This bracket joins one end of a 1U socket strip to a 19-inch rack post. Measured from the strip's middle, its end face is at 220 mm, the rack's M6 holes at 232.55 mm, the panel edge at 241.3 mm and the post's inner edge at 225 mm. The rack holes are 15.875 mm apart, one of them at mid-height, and the height available is 44.45 mm. The strip's end face is 44.4 mm deep and takes two 3.5 mm screws with heads 2.9 mm high, 24 mm behind the front and 18.2 mm above and below centre. With a plug pushed home, one bracket carries 86 N rearward. It must conduct to earth through the screws. The same bracket serves both ends, 40,000 a year, in dry rooms.

An angle folded from 1.52 mm DC01 steel does the job, stamped in a progressive die and zinc plated so that the screws make contact.

Between end face and post there are 5 mm. The leg and a screw head take 1.52 + 2.9 = 4.4 mm, which leaves 0.6 mm when the strip is centred. At the bend, 86 N acts on a lever of 11.8 mm: 86 × 11.8 / (43.6 × 1.52² / 6) = 60 MPa, well within mild steel.

The flange is 43.6 mm high, which leaves 0.85 mm of the available height free. Its three slots lie lengthwise, 12 × 6.8 mm outside and 11 × 6.6 mm in the middle, and take up the spread of post spacing. They start 3.5 mm from the bend, so folding does not distort them. The inside bend radius is about one thickness. The leg covers nearly the whole end face, and the piece is symmetrical about mid-height, so it fits left or right.

The part in FreeCAD (millimetres):

```python
"""Ear. The origin is on the strip's end face (220 mm from the strip's middle), at the front and at mid-height.

x runs along the height, y is the depth from the front, and z points to the strip's middle, so the flange lies at negative z.
"""

import FreeCAD as App
import Part
from FreeCAD import Vector

PANEL, RACK_HOLES, RACK_PITCH = 482.6, 465.1, 15.875
EAR_T, EAR_BEND, EAR_H, EAR_CORNER, LEG_CORNER = 1.52, 1.5, 43.6, 4, 1
OUTER_SLOT, MIDDLE_SLOT = (12, 6.8), (11, 6.6)
SIZE = 44.4
BODY_L = 432
PORT_AT, PORT_DEPTH = 18.2, 24
PORTS = [(-PORT_AT, PORT_DEPTH), (PORT_AT, PORT_DEPTH)]
CAP_T = 4
EAR_HOLE = 3.9
END = BODY_L / 2 + CAP_T
FLANGE_L = PANEL / 2 - END


def fillet(shape, radius, *middles):
    """Round the edges that have their middles at the given points."""
    edges = [e for e in shape.Edges if any(e.CenterOfMass.distanceToPoint(m) < 0.001 for m in middles)]
    return shape.makeFillet(radius, edges)


def slot(length, width, x, z):
    """A slot through the flange, with its length along z."""
    r, s = width / 2, (length - width) / 2
    a, b = Vector(x - r, 0, z - s), Vector(x - r, 0, z + s)
    c, d = Vector(x + r, 0, z + s), Vector(x + r, 0, z - s)
    wire = Part.Wire([
        Part.LineSegment(a, b).toShape(),
        Part.Arc(b, Vector(x, 0, z + s + r), c).toShape(),
        Part.LineSegment(c, d).toShape(),
        Part.Arc(d, Vector(x, 0, z - s - r), a).toShape(),
    ])
    return Part.Face(wire).extrude(Vector(0, EAR_T, 0))


profile = [(0, 0), (0, -FLANGE_L), (EAR_T, -FLANGE_L), (EAR_T, -EAR_T), (SIZE, -EAR_T), (SIZE, 0), (0, 0)]
outline = Part.makePolygon([Vector(-EAR_H / 2, y, z) for y, z in profile])
ear = Part.Face(outline).extrude(Vector(EAR_H, 0, 0))
ear = fillet(ear, EAR_BEND, Vector(0, EAR_T, -EAR_T))
ear = fillet(ear, EAR_BEND + EAR_T, Vector(0, 0, 0))
ear = fillet(ear, EAR_CORNER, *[Vector(x, EAR_T / 2, -FLANGE_L) for x in (-EAR_H / 2, EAR_H / 2)])
ear = fillet(ear, LEG_CORNER, *[Vector(x, SIZE, -EAR_T / 2) for x in (-EAR_H / 2, EAR_H / 2)])

slot_z = END - RACK_HOLES / 2
slots = [
    slot(*MIDDLE_SLOT, 0, slot_z),
    slot(*OUTER_SLOT, -RACK_PITCH, slot_z),
    slot(*OUTER_SLOT, RACK_PITCH, slot_z),
]
ports = [Part.makeCylinder(EAR_HOLE / 2, EAR_T, Vector(x, y, -EAR_T)) for x, y in PORTS]

result = ear.cut(slots + ports)
Part.show(result)
```
